Sixty times a year we need the middle plate of a battery cart's deck, which is 2,200 mm wide and is welded to the plates before and behind it. From its front edge and the centreline: the rear edge lies at 1,490 mm. Cross beams 180 mm wide are centred at −15, 1,145 and 1,505 mm. Two main beams 260 mm wide run lengthwise at ±465 mm, and outriggers leave side fields of at most 450 × 300 mm.

Battery cells fill the space between the main beams from 127 to 943 mm and must lift out upward. Removable panels of the deck's thickness will cover them, screwed into the main beams at ±390 mm. A rubber mat is held by M8 screws at ±1,000 mm, at 117, 885 and 1,005 mm. Loads press with up to 49 kPa. The maker's laser takes sheets 1.5 m wide.

The battery decides the shape. An opening of 840 × 1,024 mm starts 49 mm behind the front edge. It is wider than the 670 mm between the main beams, so 85 mm of each beam's top stays bare as a ledge for the panels and their screws. Its front and rear edges end over cross beams, 26 and 18 mm in from the beams' edges, so no edge of the opening hangs free across the bay.

The material is S235, 7.94 mm thick. In a side field, 49 kPa on a clamped span of 300 mm gives 0.049 × 300² / (2 × 7.94²) = 35 MPa.

At 1,490 mm the plate just fits the 1.5 m sheet and is laser-cut whole, with both seams over cross beams. Only the six mat screws outside the opening are tapped here, after welding; those nearer the middle belong to the panels.

CAD program (CadQuery, mm):

```python
"""Middle deck. The origin is the cart's middle, on the plate's underside; the front is at -y, and the plate's front edge lies at y = -945."""

import cadquery as cq

DECK_T = 7.94
DECK_W = 2200
SIDES = (-1, 1)  # right, left
OUTRIGGER_Y = (-960, -600, -220, 200, 560, 1160, 1500)
BATTERY_PANEL = (256, 80, 60)
BATTERY_PANELS = [k * BATTERY_PANEL[0] for k in range(-3, 1)]
BATTERY_HATCH = (BATTERY_PANELS[0] - BATTERY_PANEL[0] / 2, BATTERY_PANELS[-1] + BATTERY_PANEL[0] / 2)
SEAM_OFF = 15
DECK_SEAMS = (OUTRIGGER_Y[0] + SEAM_OFF, OUTRIGGER_Y[4] - SEAM_OFF)  # each is butt-welded on the flat of a cross beam and its two outriggers
HATCH_HALF = 420
MAT_X, MAT_Y = (80, 1000), (60, 828, 1655)
MAT_HOLES = [(x, y) for x in MAT_X for y in MAT_Y] + [(545, MAT_Y[-1])]
MAT_SCREWS = [(s * x, t * y) for s in SIDES for t in SIDES for x, y in MAT_HOLES]


def mat_screws_between(y0, y1, hatch):
    """The mat's screws on a deck plate, without those over its hatch."""
    return [(x, y) for x, y in MAT_SCREWS if y0 < y < y1 and not (abs(x) < HATCH_HALF and hatch[0] < y < hatch[1])]


def deck_plate(y0, y1, hatch):
    return (
        cq.Workplane("XY")
        .moveTo(0, (y0 + y1) / 2)
        .rect(DECK_W, y1 - y0)
        .moveTo(0, (hatch[0] + hatch[1]) / 2)
        .rect(2 * HATCH_HALF, hatch[1] - hatch[0])
        .pushPoints(mat_screws_between(y0, y1, hatch))
        .circle(8 / 2)
        .extrude(DECK_T)
    )


result = deck_plate(*DECK_SEAMS, BATTERY_HATCH)
```
